- Servo motor shaft, up to 4000 rpm. Datum: the shoulder behind the shaft end, positive rearward.
- Shaft end: 28 k6 × 60 mm, plain, M10 centre thread.
- Bearings: 45 mm bore from 12 to 31 mm; 30 mm bore from 155 to 171 mm, kept by a 1.5 mm circlip.
- Rotor core: 50 mm bore, from 38 to 118 mm, key 14 × 9 × 80 mm. A 4 mm plate of 49.97 mm bore is pressed on at each end of it. All go on from the rear.
- Angle sensor: 17 mm bore, from 179 to 203 mm, behind a 4 mm spacer. Key 3 × 3 × 12 mm in line with the core's, M15 × 1 nut 8.4 mm thick.
- Loads: 86 Nm, 1500 N across the middle of the shaft end, 300 N outward.
- 1,500 a year.

The diameters step down to both sides from a 56 mm collar, 3 mm wide, between front bearing and rotor. Everything behind it slides on from the rear.

I turn it from C45 bar, mill the keyways, and grind all seats in one holding, so that the bearings, rotor and shaft end run true to each other. The centre in the shaft end is a 60° cone for this, 15 mm across at the mouth and 4.3 mm deep to the 10 mm hole: in a 90° countersink, a 60° grinding centre would bear only on the edge of the threaded hole.

The shoulder behind the shaft end has an undercut to 27.4 mm, so the grinding wheel runs out and a pulley whose bore is chamfered 1.5 mm, clear of the undercut's radius, seats square. That is the weakest loaded section: 86 Nm give 16 × 86,000 / (π × 27.4³) = 21 MPa of shear, and 1500 N at 28.5 mm give 21 MPa of bending. C45 takes both easily.

The core seat is 50.04 mm, a light press in the 50 mm bore, with the key as a second hold. Behind it a 38 mm neck makes the shoulder for the rear bearing. The circlip groove is 28.6 mm across, and the tail ends in the M15 × 1 thread with a relief in front of it.

The part in CadQuery (millimetres):

```python
"""Shaft."""

import math
import cadquery as cq

EDGE = 0.5
LEAD_IN = 1
PITCH = {3: 0.5, 4: 0.7, 5: 0.8, 8: 1.25, 10: 1.5, 12: 1.75}  # ISO 261
TAP_DRILL = {3: 2.5, 4: 3.3, 5: 4.2, 8: 6.8, 10: 8.5, 12: 10.2}
RUN_OUT = 3  # pitches of drilled hole below a blind thread
FRONT = dict(bore=45, width=19, at=12)  # 6209
REAR = dict(bore=30, width=16, at=155)  # 6206
JOURNAL_PRESS = 0.012
SHAFT_CLIP = dict(groove=28.6, slot=1.6)  # DIN 471 30 x 1.5
STACK_FRONT, STACK_L = 38, 80
STACK_MID = STACK_FRONT + STACK_L / 2
CORE_BORE = 50
CORE_PRESS = 0.04
BALANCE_T = 4
CORE_KEY = dict(w=14, h=9, l=80, sunk=5.5, seat=CORE_BORE, at=STACK_MID)  # DIN 6885 A
END_D, END_FIT, END_L, SHOULDER, END_CHAMFER, END_FILLET, UNDERCUT = 28, 0.008, 60, 0, 1.5, 1.5, 0.3
CENTRE_THREAD, CENTRE_DEPTH, CENTRE_SINK = 10, 22, 15
COLLAR_D, CORE_SEAT_END, NECK_D, NECK_FILLET, TAIL_STEP, TAIL_CENTRE_DEPTH = 56, 127, 38, 2, 175, 5
TAIL_D = 17
TAIL_PLAY = 0.02
TAIL_END = 213
NUT_THREAD = 15
RELIEF_D = 13.4
RELIEF_W = 2
SHAFT_TIP = SHOULDER - END_L
COLLAR_FRONT, COLLAR_REAR = FRONT["at"] + FRONT["width"], STACK_FRONT - BALANCE_T
RESOLVER_ROTOR_L = 24
SPACER_L = 4
NUT_AT = TAIL_STEP + SPACER_L + RESOLVER_ROTOR_L
RESOLVER_KEY = dict(w=3, h=3, l=12, sunk=1.8, seat=TAIL_D, at=NUT_AT - RESOLVER_ROTOR_L / 2)  # DIN 6885 A, in line with the core's key


def lean(length, angle):
    return length * math.tan(math.radians(angle))


def section(corners):
    """Half section to revolve about Z, from corners (diameter, z) or (diameter, z, fillet)."""
    points = [(c[0] / 2, c[1]) for c in corners]
    half = cq.Sketch().polygon([*points, points[0]])
    for d, z, radius in (c for c in corners if len(c) == 3):
        half = half.reset().vertices(cq.selectors.NearestToPointSelector((d / 2, z, 0))).fillet(radius)
    return half.reset()


REAR_SHOULDER = REAR["at"] + REAR["width"]
SHAFT_FRONT = [(END_D - 2 * END_CHAMFER, SHAFT_TIP), (END_D + END_FIT, SHAFT_TIP + END_CHAMFER), (END_D + END_FIT, SHOULDER, END_FILLET), (FRONT["bore"] - 2 * END_CHAMFER, SHOULDER),
               (FRONT["bore"] + JOURNAL_PRESS, SHOULDER + END_CHAMFER), (FRONT["bore"] + JOURNAL_PRESS, COLLAR_FRONT), (COLLAR_D, COLLAR_FRONT), (COLLAR_D, COLLAR_REAR)]
SHAFT_REAR = [(NUT_THREAD - 2 * LEAD_IN, TAIL_END), (NUT_THREAD, TAIL_END - LEAD_IN), (NUT_THREAD, NUT_AT - 1), (TAIL_D - TAIL_PLAY - 2 * EDGE, NUT_AT - 1),
              (TAIL_D - TAIL_PLAY, NUT_AT - 1 - EDGE), (TAIL_D - TAIL_PLAY, TAIL_STEP), (REAR["bore"] - 2 * EDGE, TAIL_STEP), (REAR["bore"] + JOURNAL_PRESS, TAIL_STEP - LEAD_IN),
              (REAR["bore"] + JOURNAL_PRESS, REAR["at"]), (NECK_D - 2 * EDGE, REAR["at"]), (NECK_D, REAR["at"] - EDGE), (NECK_D, CORE_SEAT_END, NECK_FILLET),
              (CORE_BORE - 2 * EDGE, CORE_SEAT_END), (CORE_BORE + CORE_PRESS, CORE_SEAT_END - 2 * LEAD_IN), (CORE_BORE + CORE_PRESS, COLLAR_REAR)]
SHAFT_GROOVES = [(SHAFT_CLIP["groove"], REAR_SHOULDER, SHAFT_CLIP["slot"]), (RELIEF_D, NUT_AT - 1, RELIEF_W)]


def keyway_floor(key):
    return cq.Plane(origin=(key["seat"] / 2 - key["sunk"], 0, key["at"]), xDir=(0, 0, 1), normal=(1, 0, 0))


def make_key(size):
    return cq.Workplane(keyway_floor(size)).slot2D(size["l"], size["w"]).extrude(size["h"])


shaft = (
    cq.Workplane("XZ")
    .placeSketch(section([(0, SHAFT_TIP), *SHAFT_FRONT, *SHAFT_REAR[::-1], (0, TAIL_END)]))
    .revolve(360, (0, 0, 0), (0, 1, 0))
)
undercut = (
    cq.Workplane("XZ")
    .pushPoints([(END_D / 2 - UNDERCUT + 2 * END_FILLET, SHOULDER - END_FILLET)])
    .slot2D(4 * END_FILLET, 2 * END_FILLET)
    .revolve(360, (0, 0, 0), (0, 1, 0))
)
shaft = shaft.cut(undercut)
for d, start, width in SHAFT_GROOVES:
    shaft = shaft.cut(cq.Workplane("XY", origin=(0, 0, start)).circle(COLLAR_D / 2).circle(d / 2).extrude(width))

shaft = (
    shaft.faces("<Z").workplane(origin=(0, 0, SHAFT_TIP))
    .cskHole(CENTRE_THREAD, CENTRE_SINK, 60, CENTRE_DEPTH)  # 60 degrees across, for the grinding centre
    .faces("<Z").workplane(origin=(0, 0, SHAFT_TIP))
    .hole(TAP_DRILL[CENTRE_THREAD], CENTRE_DEPTH + RUN_OUT * PITCH[CENTRE_THREAD])
)
tail_centre = cq.Solid.makeCone(lean(TAIL_CENTRE_DEPTH, 30), 0, TAIL_CENTRE_DEPTH, cq.Vector(0, 0, TAIL_END), cq.Vector(0, 0, -1))
shaft = shaft.cut(cq.Workplane(obj=tail_centre))
for key in (CORE_KEY, RESOLVER_KEY):
    shaft = shaft.cut(make_key(key))

result = shaft
```
